A 28 mm tube hangs under the drone's wing, and motor cables rise from it into the wing. Close that gap against rain and wind. The part also spaces the tube's two mounts while they are being slid on.

The tube's axis is 21 mm below the wing's underside. The mounts' facing ends are 164 mm apart; take the front one as datum. The tube has a cable slot in its top, 15 mm wide and 56 mm long, centred 78 mm aft. Straight above it the wing skin has an opening 26 wide and 56 long. The part goes onto the tube from its end before the cables are drawn in, and stays there for good.

It carries no flight load, only vibration and handling. Two per aircraft makes 200 a year.

This is a sleeve with a chimney. The sleeve is 163.4 mm long, which leaves 0.3 mm at each mount: close enough to space them, loose enough not to fight their clamps. Its 28.2 mm bore gives 0.1 mm of glue all round the tube, and a 0.6 mm lead-in at the front end helps it slide on. Powder printing holds only about ±0.3 mm, though, so a bore can come out at 27.9 mm and not go onto the tube: any tight one is sanded out to 28.2 mm before bonding. At 35 mm outside it has a 3.4 mm wall.

The chimney is 32 × 70 mm outside and stops 0.3 mm below the wing, so it never props the boom off its mounts. It overlaps the skin's opening by 3 mm at the sides and 7 mm at the ends, which alone would shield the gap but not close it: a 0.3 mm slit would stay open all round, and driven rain could creep through. So once the tube's mounts are bolted to the wing, a 3 mm bead of alkoxy silicone, which spares the polycarbonate skin, is run round the chimney's top and seals the slit. At the chimney's ends the sleeve leaves only 3.5 mm of height under the wing, so the bead is laid through a 2 mm nozzle. It is cut and renewed if the tube ever comes off the wing. Inside, the 24 × 58 mm passage is larger than the tube's slot, so cables meet no ledge as they leave the tube.

Tube and chimney cross at right angles with a hollow through both. PA12 printed in powder makes that in one piece without cores or tooling.

The part in build123d (millimetres):

```python
"""Boom saddle. Bonded round the tube's cable slot, it closes the way up into the wing and sets the mounts apart.

y runs aft from the wing's leading edge, so the datum, the front mount's facing end, lies at y = 72; z = 0 is the wing's underside.
"""

from build123d import *

BOND = 0.1
BOOM_Z = -21
BOOM_D = 28
BOOM_CABLE_Y = 150
BOOM_SLOT = (15, 56)
MOUNT_D = 38
FRONT_FOOT = ((0, 2), (38, 2), (50, 88), (29, 88), (25, 72), (0, 72))
REAR_FOOT = ((0, 236), (22, 236), (22, 224), (39, 224), (36, 303), (0, 303))
ON = (Align.CENTER, Align.CENTER, Align.MIN)
Y = Vector(0, 1, 0)


def peg(at, along, d, length, mode=Mode.ADD):
    with Locations(Plane(at, z_dir=along)):
        Cylinder(d / 2, length, align=ON, mode=mode)


def bore(at, along, d, depth, lead_in=0):
    peg(at, along, d, depth, Mode.SUBTRACT)
    if lead_in:
        with Locations(Plane(at, z_dir=along)):
            Cone(d / 2 + lead_in, d / 2, lead_in, align=ON, mode=Mode.SUBTRACT)


def window(x, y, width, length, radius=8, mode=Mode.ADD):
    with Locations((x, y)):
        RectangleRounded(width, length, radius, mode=mode)


MOUNT_SPANS = ((FRONT_FOOT[0][1], FRONT_FOOT[-1][1]), (REAR_FOOT[0][1], REAR_FOOT[-1][1]))

front, rear = MOUNT_SPANS[0][1] + 0.3, MOUNT_SPANS[1][0] - 0.3
with BuildPart() as saddle:
    peg((0, front, BOOM_Z), Y, MOUNT_D - 3, rear - front)
    with BuildSketch(Plane.XY.offset(-0.3)):  # a bead of alkoxy silicone seals this slit once the mounts are bolted up
        window(0, BOOM_CABLE_Y, 32, BOOM_SLOT[1] + 14, 14)
    extrude(amount=BOOM_Z)
    bore((0, front, BOOM_Z), Y, BOOM_D + 2 * BOND, rear - front, 0.6)  # if printed tight, sand out to 28.2 before bonding
    with BuildSketch():
        window(0, BOOM_CABLE_Y, 24, BOOM_SLOT[1] + 2, 10)
    extrude(amount=BOOM_Z, mode=Mode.SUBTRACT)

result = saddle.part
```
